- Last gear of a robot vacuum cleaner's brush drive. The owner must be able to take the brush roller off it without tools.
- Datum: gearbox's outside face on the roller's side at z 0; the roller lies toward −z.
- Ball bearing: bore 8, outside 16, from z 0.9 to 5.9.
- Driven by an acetal idler: 32 teeth, module 0.6, 20°, shift −0.25, z 6.1 to 9.3, 17.4 mm away.
- Gearbox lid: 3.7 mm hole from z 9.6 to 12.2.
- The roller's end has a 5 mm round pilot and four dogs, 1.6 mm wide, out to 3.8 mm radius. Both end near z −4. A felt ring round them ends at z −7.5.
- To free it, the roller slides 3.7 mm toward −z.
- 1,250 rpm; 0.055 N m, 0.12 at peak.
- 300,000 a year.

Gear, shaft and coupling are one PA6 moulding, since any joint between them would have to carry the full torque. PA6 also pairs well with the acetal idler.

The 17.4 mm distance asks for 26 teeth against 32. At peak they carry 0.12 / 0.0078 = 15 N.

The shaft is 8.02 mm thick in the bearing, a light press, and a 10 mm shoulder sets its depth. Beyond the teeth a 3.6 mm journal runs in the lid. The gear is so held on both sides and can't tilt out of mesh.

Toward the roller the shaft becomes a socket ending at z −7.5, against the felt. A 5.15 mm bore centres the pilot, and four slots of 1.85 mm take the dogs. Centring and driving are kept apart, so the slots can be loose enough to find by feel. The pilot enters 3.5 mm, so the 3.7 mm slide frees it.

The model, in CadQuery:

```python
"""Roller gear."""

import math
import cadquery as cq

DRAFT = 0.55
MODULE = 0.6
BACKLASH = 0.16
FACE_WIDTH = 3.2
COUPLING_D = 5
DOG_WIDTH = 1.6
CASE_RIM = 9.6
OUTPUT_TEETH = 26


def polar(radius, angle):
    return radius * math.cos(math.radians(angle)), radius * math.sin(math.radians(angle))


def gear_plan(plane, teeth, shift):
    """Involute teeth of 20 degrees, the first on +X."""
    pressure, pitch = math.radians(20), MODULE * teeth / 2
    base, tip, root = pitch * math.cos(pressure), pitch + MODULE * (0.95 + shift), pitch - MODULE * (1.25 - shift)
    thickness = math.pi / 2 + 2 * shift * math.tan(pressure) - BACKLASH / 2 / MODULE

    def half_angle(radius):
        roll = math.acos(min(base / radius, 1))
        return math.degrees(thickness / teeth + math.tan(pressure) - pressure - math.tan(roll) + roll)

    radii, step = (base, (base + tip) / 2, tip), 360 / teeth
    plan = plane.moveTo(*polar(base, -half_angle(base)))
    for k in range(teeth):
        middle = k * step
        rising, falling = ([polar(r, middle + way * half_angle(r)) for r in radii] for way in (-1, 1))
        following = middle + step - half_angle(base)
        plan = (
            plan.threePointArc(rising[1], rising[2])
            .lineTo(*falling[2])
            .threePointArc(falling[1], falling[0])
            .lineTo(*polar(root, middle + half_angle(base)))
            .lineTo(*polar(root, following))
            .lineTo(*polar(base, following))
        )
    return plan.close()


OUTPUT_Z, SOCKET_Z = 6.2, -7.5

teeth = gear_plan(cq.Workplane("XY", origin=(0, 0, OUTPUT_Z)), OUTPUT_TEETH, 0.25).extrude(FACE_WIDTH)

shaft = (
    cq.Workplane("XZ")
    .polyline([
        (0, SOCKET_Z), (3.85, SOCKET_Z), (3.96, 2.1), (4.01, 2.4), (4.01, 5.9), (5, 5.9),
        (5, OUTPUT_Z + 1), (1.8, OUTPUT_Z + 1), (1.8, CASE_RIM + 2.2), (0, CASE_RIM + 2.2),
    ])
    .close()
    .revolve(360, (0, 0), (0, 1))
)

socket = cq.Workplane("XY", origin=(0, 0, SOCKET_Z))
bore = socket.circle((COUPLING_D + 0.15) / 2).extrude(OUTPUT_Z + 1 - SOCKET_Z, taper=DRAFT)

# slots for the roller's dogs
slot = socket.rect(10, DOG_WIDTH + 0.25).extrude(3.8, taper=DRAFT)

result = (
    teeth.union(shaft)
    .cut(bore)
    .cut(slot)
    .cut(slot.rotate((0, 0, 0), (0, 0, 1), 90))
)
```
